Plates must not slide when our serving robot brakes at up to 1.7 m/s², even if the tray is wet. Please design a loose mat for its upper tray.

The tray's floor is flat over 395 by 265 mm, with corners of about 21 mm radius, and its walls slope outward from there. Four screw heads stand up from the floor, each 9.5 across and 2.75 high. Measured from the tray's centre they are 177 to each side, two of them 10 and two 115 toward the robot's body. Plates and glasses must stand level over them.

The load is up to 5 kg of crockery. Staff lift the mat out to wash it, and it should go back without any fixing. We need 200 a year.

Rubber grips both the tray and the plates, so the mat can lie loose. Braking at 1.7 m/s² needs a friction of only 0.17, but a film of water on a smooth face could still let a plate glide. The top therefore has ribs 1.5 mm high at a pitch of 7: plates stand on the crests, and spills collect between them.

The sheet under the ribs is 4 mm thick. Eight round pockets in its underside, 11 mm across and 3 deep, take the screw heads with a little play and leave 1 mm of rubber over each, so the top stays level.

That holds either way round. All four heads lie in the half toward the robot's body, and with pockets in that half alone, a washed mat that goes back turned by half a turn would ride on the heads, up to 2.75 mm high, so that a glass there would stand askew. Each half of the underside therefore has four pockets, 177 to each side and 10 and 115 from the centre.

At 378 by 256 mm the mat covers nearly the whole floor. Its square corners just fit inside the tray's round ones, so it can't wander.

It is pressed in a simple two-plate mould, with the ribs in one plate and the pockets in the other. The ribs taper from 4 mm to 2.5, so they pull out easily and wash clean.

The model, in CadQuery:

```python
"""Upper mat."""

import cadquery as cq


def pair(x, y):
    return [(x, y), (-x, y)]


ARM_X = 177
TRAY_SCREWS = [*pair(ARM_X, 115), *pair(ARM_X, 10)]
MAT_W, MAT_T, MAT_RIB, MAT_PITCH = 378, 4, (4, 2.5, 1.5), 7  # rib: foot, crest, height
MATS = [(256, 0), (200, -28)]  # depth, and y from the middle of its tray
MAT_POCKET = (11, 3)  # over the screw heads


def ribbed_mat(depth, shift):
    foot, crest, height = MAT_RIB
    count = MAT_W // MAT_PITCH
    outline = [(-MAT_W / 2, 0), (-MAT_W / 2, MAT_T)]
    for i in range(count):
        x = (i - (count - 1) / 2) * MAT_PITCH
        outline += [
            (x - foot / 2, MAT_T),
            (x - crest / 2, MAT_T + height),
            (x + crest / 2, MAT_T + height),
            (x + foot / 2, MAT_T),
        ]
    outline += [(MAT_W / 2, MAT_T), (MAT_W / 2, 0)]
    mat = cq.Workplane("XZ").polyline(outline).close().extrude(depth / 2, both=True)
    pockets = (
        cq.Workplane("XY")
        .pushPoints([(x, half * (y - shift)) for x, y in TRAY_SCREWS for half in (1, -1)])  # the mat fits either way round
        .circle(MAT_POCKET[0] / 2)
        .extrude(MAT_POCKET[1])
    )
    return mat.cut(pockets)


result = ribbed_mat(*MATS[0])
```
